- Front cover of a cabinet's filter fan: lets 530 m³/h in, sheds splashes, and comes off by hand for a filter change.
- Datum: centre of the base flange's room-side face; heights run toward the room.
- Flange 320 mm square, reaching 3.5 mm behind the datum. Its edge has four recesses, 11.5 mm wide and 1.3 mm deep, starting 1 mm behind the datum: mid-top, mid-foot, and 19 mm below centre on each side. In front of each, at the flange's edge, stands a ramp 10 mm wide and 2 mm high that leads a catch on.
- Filter: 284 mm square, front face at height 2.
- Six openings in the flange, about 10 × 19 mm, centred at x ±146 and y −132, 20 and 132, must be covered. Each has a 1.5 mm kerb, 2 mm high.
- Two keys at the foot, x ±120, y −152.5: 12 × 1.5 mm, 8 mm high.
- Water from the filter must drain at the foot.
- Height limit 14 mm; no way in for a 12 mm finger.
- 20,000 a year.

Splashes come from above and in front, so the air should enter from below. I shape the face as 26 steps whose slats slope down and outward, with the openings on their undersides. The passage is about 4.7 mm, too small for a finger. With 24 open rows of four bays it totals 0.031 m², which keeps the air near 4.8 m/s.

It is injection moulded in flame-retardant ABS. The slats are 2 mm thick, and the two mould halves meet in the openings, so no slides are needed. The face stands 11.5 mm high.

The rim laps the flange with 0.5 mm of play. Four catches reach 1.2 mm into the recesses and are ramped both ways, so they snap on and pull off. A 40 mm slot behind each lets the rim spring. Ribs at the back land on the kerbs and close the six openings. Only the foot is hollow where the keys stand, so the grille fits one way up. Two 40 mm notches below let water out and fingers in.

CAD program (build123d, mm):

```python
"""Grille. z runs toward the cabinet, with the brief's datum at z = -51 (FRONT_Z); y points up."""

from build123d import *

DRAFT = 1
PANEL_Z = -48  # the face toward the cabinet
FLANGE, FLANGE_T = 320, 3
LIP_H = 0.5
FRONT_Z, RIM_Z = PANEL_Z - FLANGE_T, PANEL_Z + LIP_H
CLIP_YS = (-132, 20, 132)
CLIP_W = 16
CLIP_SLOT = 1.7
CLIP_WINDOW = (141, 151)
KERB_T = 1.5
FACE, RIM_PLAY, RIM_LEAD = 324, 0.5, 0.6
SLATS, SLAT_PITCH, SLAT_RISE = 26, 11.7, 9
TIP_Z, ROOT_Z = -62.5, -55
BACK_Z, SLAT_T = -53, 2.6  # slat thickness along z
BAYS, BAY_PITCH, MULLION = 4, 70, 2
CATCH_Y, CATCH_W = -19, 10
CATCH_H, CATCH_SPAN, BARB = 2, 40, 1.2
NOTCH_X, NOTCH_W = 60, 40
CATCHES = [Rot(Z=angle) * Pos(FLANGE / 2, along) for angle, along in ((0, CATCH_Y), (90, 0), (180, -CATCH_Y), (270, 0))]
SLAT_YS = [FACE / 2 - SLAT_RISE - k * SLAT_PITCH for k in range(SLATS + 1)]  # the last is the foot band


def square_hull(rows, corner):
    """A solid through rounded squares, given as (z, side)."""
    with BuildPart() as hull:
        for z, side in rows:
            with BuildSketch(Plane.XY.offset(z)):
                RectangleRounded(side, side, corner)
        loft(ruled=True)
    return hull.part


def at_clips(margin, to_z, taper):
    """A block at each clip, larger than its window by margin, from the grille's back to to_z."""
    with BuildPart() as blocks:
        with BuildSketch(Plane.XY.offset(BACK_Z)):
            with Locations([(side * sum(CLIP_WINDOW) / 2, y) for side in (-1, 1) for y in CLIP_YS]):
                Rectangle(CLIP_WINDOW[1] - CLIP_WINDOW[0] + 2 * margin, CLIP_W + 2 * (CLIP_SLOT + margin))
        extrude(amount=to_z - BACK_Z, taper=taper)
    return blocks.part


def grille_hull():
    """The stepped outside of the grille."""
    steps = [(FACE / 2, RIM_Z)]
    for y in SLAT_YS[:-1]:
        steps += [(y + SLAT_RISE, ROOT_Z), (y + 0.3, TIP_Z), (y - 0.3, TIP_Z), (y - 0.7, ROOT_Z)]
    steps += [(SLAT_YS[-1] + SLAT_RISE, ROOT_Z), (SLAT_YS[-1], TIP_Z), (-FACE / 2, TIP_Z), (-FACE / 2, RIM_Z)]
    with BuildPart() as hull:
        with BuildSketch(Plane.XY.offset(RIM_Z)):
            RectangleRounded(FACE, FACE, 2)
        extrude(amount=TIP_Z - RIM_Z, taper=DRAFT)
        with BuildSketch(Plane.YZ):
            Polygon(*steps, align=None)
        extrude(amount=FACE, both=True, mode=Mode.INTERSECT)
    return hull.part


def hollow(section, x0, x1):
    """A hollow of a (y, z) section behind the grille's face, with drafted ends."""
    with BuildPart() as room:
        with BuildSketch(Plane.YZ.offset(x0)):
            Polygon(*section, align=None)
        extrude(amount=x1 - x0, dir=(1, 0, 0))
        with BuildSketch(Plane.XY.offset(BACK_Z)):
            with Locations(((x0 + x1) / 2, 0)):
                Rectangle(x1 - x0, FACE)
        extrude(amount=TIP_Z - BACK_Z, taper=DRAFT, mode=Mode.INTERSECT)
    return room.part


def catch_slots():  # they free the rim to spring at each catch, and lie outside the kerbs
    with BuildPart() as slots:
        with BuildSketch(Plane.XY.offset(TIP_Z)):
            with Locations(CATCHES), Locations((RIM_PLAY + 0.2, 0)):
                Rectangle(2.4, CATCH_SPAN, align=(Align.MAX, Align.CENTER))
        extrude(amount=PANEL_Z - CATCH_H + BARB - TIP_Z, taper=0.6)
    return slots.part


def grille_catch():  # ramped both ways
    seat, root = PANEL_Z - CATCH_H, RIM_PLAY + 0.8
    with BuildPart() as catch:
        with BuildSketch(Plane.XZ):
            Polygon((root, seat - root), (root, RIM_Z), (RIM_PLAY, RIM_Z), (-BARB, seat + BARB), align=None)
        extrude(amount=CATCH_W / 2, both=True)
    return catch.part


inner, edge = TIP_Z + SLAT_T, FLANGE / 2 - 1
slope = SLAT_RISE / (ROOT_Z - TIP_Z)
heel = ((BACK_Z - inner) * slope, BACK_Z)
louvre = [heel, (-1.6, BACK_Z), (-1.5, ROOT_Z - 1), (-1, inner - 1 / slope)]
step = [heel, (1, BACK_Z), (1.2, inner + 2), (2 * slope, inner + 2)]
head = [(edge - SLAT_YS[0], BACK_Z), *step[1:]]
foot = [heel, (-edge - SLAT_YS[-1], BACK_Z), (0.2 - edge - SLAT_YS[-1], inner), (0, inner)]
bay = hollow(louvre, (MULLION - BAY_PITCH) / 2, (BAY_PITCH - MULLION) / 2)
border = hollow(step, (BAYS * BAY_PITCH + MULLION) / 2, edge)
lids = at_clips(KERB_T, TIP_Z, -DRAFT) - at_clips(0, TIP_Z, DRAFT)  # ribs that land on the kerb round each clip window
borders = [cell for y in SLAT_YS[2:-1] for cell in (Pos(Y=y) * border - lids).solids()]
louvres = [Pos(Y=y) * place * bay for y in SLAT_YS[2:-1] for place in GridLocations(BAY_PITCH, 0, BAYS, 1)]  # down to the filter's foot
blind = [Pos(Y=SLAT_YS[row]) * hollow(section, -edge, edge) for row, section in ((0, head), (1, step), (-1, foot))]
recess = FLANGE + 2 * RIM_PLAY
with BuildPart() as grille:
    add(grille_hull())
    add(square_hull([(FRONT_Z, recess), (RIM_Z - RIM_LEAD, recess + 0.1), (RIM_Z, recess + 2 * RIM_LEAD)], 1), mode=Mode.SUBTRACT)  # laps the flange
    with BuildSketch(Plane.XY.offset(FRONT_Z)):
        RectangleRounded(2 * edge + 0.4, 2 * edge + 0.4, 0.5)
    extrude(amount=BACK_Z - FRONT_Z, taper=DRAFT, mode=Mode.SUBTRACT)
    with BuildSketch(Plane.XY.offset(RIM_Z)):  # notches in the underside let water out, and fingers in to pull it off
        with Locations((-NOTCH_X, -FLANGE / 2), (NOTCH_X, -FLANGE / 2)):
            Rectangle(NOTCH_W, 6)
    extrude(amount=inner - RIM_Z, taper=3, mode=Mode.SUBTRACT)
    add(catch_slots(), mode=Mode.SUBTRACT)
    add([place * grille_catch() for place in CATCHES])
    add([*louvres, *blind, *borders, *(cell.mirror(Plane.YZ) for cell in borders)], mode=Mode.SUBTRACT)

result = grille.part
```
